This part is the air cylinder of a small robot gripper and also its foot on the arm. Heights are from the base, z = 0.

- Piston: 29.6 mm across, with a 25 x 2.65 O-ring in a 25.3 mm groove. Its underside moves between z = 8.5 and 20.5; it is 15.5 mm tall. Its magnet ring, 4 mm high, sits 2 mm above the underside.
- Housing: joint face at z = 43, the underside of a flange that overhangs the port side by 10 mm. A 30.96 mm spigot reaches down to z = 36.5, with a 27.5 x 2 O-ring in a 28 mm groove. M5 threads on 22 x 37 mm; a 3 mm dowel at y = 20.5 stands 3 mm down.
- Arm: four M5 on 38 x 28 mm, 15 deep; 30 mm locator, 1.8 high at most, for a recess 2 deep; 4 mm pin at y = 20.5.
- Air: two G1/8 ports on the +x side, up to 7 bar. They should limit piston speed.
- Two standard T-slot switches on the -x side, 10.2 mm apart.
- Dry indoor use, -5 to 60 °C. Quantity: 500 a year.

A blind cup needs no second end cap or seal, so I mill and bore it from 6061 bar and anodise it. Aluminium also lets the piston's magnetic field reach the switches.

The 30 mm bore squeezes the piston seal by 11%. Its floor at z = 8 leaves the piston 0.5 mm and, over the locating recess, 6 mm of metal. Above z = 33.5 the bore widens to 31 mm for the spigot. The upper air passage opens into this wider part, so the piston seal goes in clear of its edge.

The ports sit at z = 8 and 32 and feed passages of 2.5 and 2.2 mm, which throttle the piston. The T-slots are 4.5 mm deep and run the full height, so the switches can be set anywhere.

The dowel enters a slot pointing at the spigot: it fixes the angle without fighting the spigot over the centre. The four M5 screws come up from counterbores in the base.

CAD program (CadQuery, mm):

```python
"""Cylinder."""

import math
import cadquery as cq


class Thread:
    def __init__(self, d, pitch, core, mouth, clear=None, counterbore=None):
        self.d, self.pitch, self.core, self.mouth = d, pitch, core, mouth
        self.clear, self.counterbore = clear, counterbore


M5 = Thread(5, 0.8, 4.2, 6, 5.5, 9.5)
G1_8 = Thread(9.73, 0.907, 8.8, 10.2)
DRILL_POINT = 140
DRILL_PAST = 2.5  # pitches of drilled hole under a blind thread
REAMER_ROOM = 1  # drilled hole under a blind reamed one
FINE_EDGE = 0.3
LEAD_ANGLE = 30  # of the lead-ins for the seals
FIT = 0.04  # clearance of the dowel across its slot
BORE = 30
DOWEL_D = 3
DOWEL_Y = 20.5
DOWEL_SLOT_L, DOWEL_SLOT_W, DOWEL_SLOT_DEPTH = 4, DOWEL_D + FIT, 4  # in the cylinder, pointing at the spigot
CYL_L, CYL_W, CYL_H = 52, 50, 43
CYL_CORNER_D = 62
CYL_FLOOR = 8
SEAL_LEAD = 1.2
SPIGOT_SEAT_D, SPIGOT_SEAT_DEPTH = 31, 9.5  # runs past the upper passage, so the piston seal goes in clear of its edge
RECESS_D, RECESS_DEPTH = 30, 2  # locates the gripper on the arm
BASE_PIN_D, BASE_PIN_DEPTH, BASE_PIN_Y = 4, 6, 20.5  # H7 for the user's ISO 8734 dowel, which clocks it there
BASE_HOLES, BASE_THREAD = (38, 28), 15  # 4 x M5
CYL_SCREWS = (22, 37)
CYL_SCREW_SEAT = 6
PORT_Z = (8, 32)  # G1/8: the lower port opens the jaws, the upper closes them
PORT_THREAD, PORT_DRILLED = 8, 9.5
PASSAGE_D = (2.5, 2.2)  # they throttle the piston to about 1.2 m/s at its stops
PASSAGE_INSET = 1.5  # from each end of the air space
GROOVE_W, GROOVE_PITCH = 5.3, 10.2  # standard T-slots for two cylinder switches (Festo SME-8M, SICK MZT8)
GROOVE_DEPTH, GROOVE_FOOT_W, GROOVE_FOOT_H = 4.5, 6.5, 3.2  # the switch clamps under the lips
SPIGOT_H = 6.5
PASSAGE_Z = (CYL_FLOOR + PASSAGE_INSET, CYL_H - SPIGOT_H - PASSAGE_INSET)  # above the cylinder's base


def tan(degrees):
    return math.tan(math.radians(degrees))


def corners(spacing):
    """The four places of a rectangular hole pattern."""
    return [(sx * spacing[0] / 2, sy * spacing[1] / 2) for sx, sy in ((-1, -1), (1, -1), (1, 1), (-1, 1))]


def drilled_depth(thread, depth):
    return round(depth + DRILL_PAST * thread.pitch, 1)


def pin_drill(d):
    return round(d - 0.2, 1)


def point_length(d):
    return d / 2 / tan(DRILL_POINT / 2)


def turned(outline):
    """A body of revolution about z, from its (radius, z) outline."""
    return cq.Workplane("XZ").polyline(outline).close().revolve(360, (0, 0, 0), (0, 1, 0))


def mouth(d, lead):
    """Start of a hole's outline: a 45 degree lead-in on z = 0."""
    return [(0, 0), (d / 2 + lead, 0), (d / 2, -lead)]


def tapped_hole(thread, depth, flat_floor=None):
    """A blind tapped hole, downward from z = 0."""
    floor = flat_floor or drilled_depth(thread, depth)
    point = 0 if flat_floor else point_length(thread.core)
    return turned(mouth(thread.d, (thread.mouth - thread.d) / 2)
                  + [(thread.d / 2, -depth), (thread.core / 2, -depth), (thread.core / 2, -floor), (0, -floor - point)])


def seat(d, depth, lead):
    """A flat-bottomed bore with a lead-in, downward from z = 0."""
    return turned(mouth(d, lead) + [(d / 2, -depth), (0, -depth)])


def pin_hole(d, depth):
    """A reamed blind hole over the point of its drill, downward from z = 0."""
    core, floor = pin_drill(d), depth + REAMER_ROOM
    return turned(mouth(d, FINE_EDGE) + [(d / 2, -depth), (core / 2, -depth), (core / 2, -floor), (0, -floor - point_length(core))])


def screw_hole(thread, sink, length):
    """Counterbore and clearance hole for an ISO 4762 screw, downward from z = 0."""
    return turned(mouth(thread.counterbore, FINE_EDGE)
                  + [(thread.counterbore / 2, -sink), (thread.clear / 2, -sink), (thread.clear / 2, -length), (0, -length)])


def from_below(hole):
    """The hole turned over, upward from z = 0."""
    return hole.rotate((0, 0, 0), (1, 0, 0), 180)


cylinder = (
    cq.Workplane("XY").rect(CYL_L, CYL_W).extrude(CYL_H)
    .intersect(cq.Workplane("XY").circle(CYL_CORNER_D / 2).extrude(CYL_H))
    .faces("<Z").edges().chamfer(FINE_EDGE)
)

# switch grooves
for y in (-GROOVE_PITCH / 2, GROOVE_PITCH / 2):
    groove = (
        cq.Workplane("XY")
        .pushPoints([(-CYL_L / 2 + GROOVE_DEPTH / 2, y)]).rect(GROOVE_DEPTH, GROOVE_W).extrude(CYL_H)
        .pushPoints([(-CYL_L / 2 + GROOVE_DEPTH - GROOVE_FOOT_H / 2, y)]).rect(GROOVE_FOOT_H, GROOVE_FOOT_W).extrude(CYL_H)
        .pushPoints([(-CYL_L / 2, y)]).polygon(4, GROOVE_W + 2 * FINE_EDGE).extrude(CYL_H)  # chamfers the lips
    )
    cylinder = cylinder.cut(groove)

# blind bore and the spigot's seat, each with a lead-in for its seal
seat_r, seat_z = SPIGOT_SEAT_D / 2, CYL_H - SPIGOT_SEAT_DEPTH
cylinder = cylinder.cut(
    turned([(0, CYL_FLOOR), (BORE / 2, CYL_FLOOR), (BORE / 2, seat_z - (seat_r - BORE / 2) / tan(LEAD_ANGLE)), (seat_r, seat_z),
            (seat_r, CYL_H - SEAL_LEAD), (seat_r + SEAL_LEAD * tan(LEAD_ANGLE), CYL_H), (0, CYL_H)]))

# slot for the dowel
cylinder = cylinder.cut(
    cq.Workplane("XY", origin=(0, DOWEL_Y, CYL_H)).slot2D(DOWEL_SLOT_L, DOWEL_SLOT_W, 90).extrude(-DOWEL_SLOT_DEPTH))
cylinder = cylinder.edges(cq.selectors.BoxSelector(
    (-DOWEL_SLOT_W, DOWEL_Y - DOWEL_SLOT_L / 2 - 0.1, CYL_H - 0.1),
    (DOWEL_SLOT_W, DOWEL_Y + DOWEL_SLOT_L / 2 + 0.1, CYL_H + 0.1),
)).chamfer(FINE_EDGE)

# base: pin hole, locating recess, mounting threads, screws into the flange
cylinder = cylinder.cut(from_below(pin_hole(BASE_PIN_D, BASE_PIN_DEPTH)).translate((0, BASE_PIN_Y, 0)))
cylinder = cylinder.cut(from_below(seat(RECESS_D, RECESS_DEPTH, FINE_EDGE)))
for x, y in corners(BASE_HOLES):
    cylinder = cylinder.cut(from_below(tapped_hole(M5, BASE_THREAD)).translate((x, y, 0)))
for x, y in corners(CYL_SCREWS):
    cylinder = cylinder.cut(from_below(screw_hole(M5, CYL_SCREW_SEAT, CYL_H)).translate((x, y, 0)))

# air ports, ISO 228 G1/8, the upper one low enough for a socket to pass under the flange
port = tapped_hole(G1_8, PORT_THREAD, PORT_DRILLED).rotate((0, 0, 0), (0, 1, 0), 90)
for z in PORT_Z:
    cylinder = cylinder.cut(port.translate((CYL_L / 2, 0, z)))
for d, z in zip(PASSAGE_D, PASSAGE_Z):
    cylinder = cylinder.cut(cq.Workplane("YZ", origin=(0, 0, z)).circle(d / 2).extrude(CYL_L / 2))

result = cylinder
```
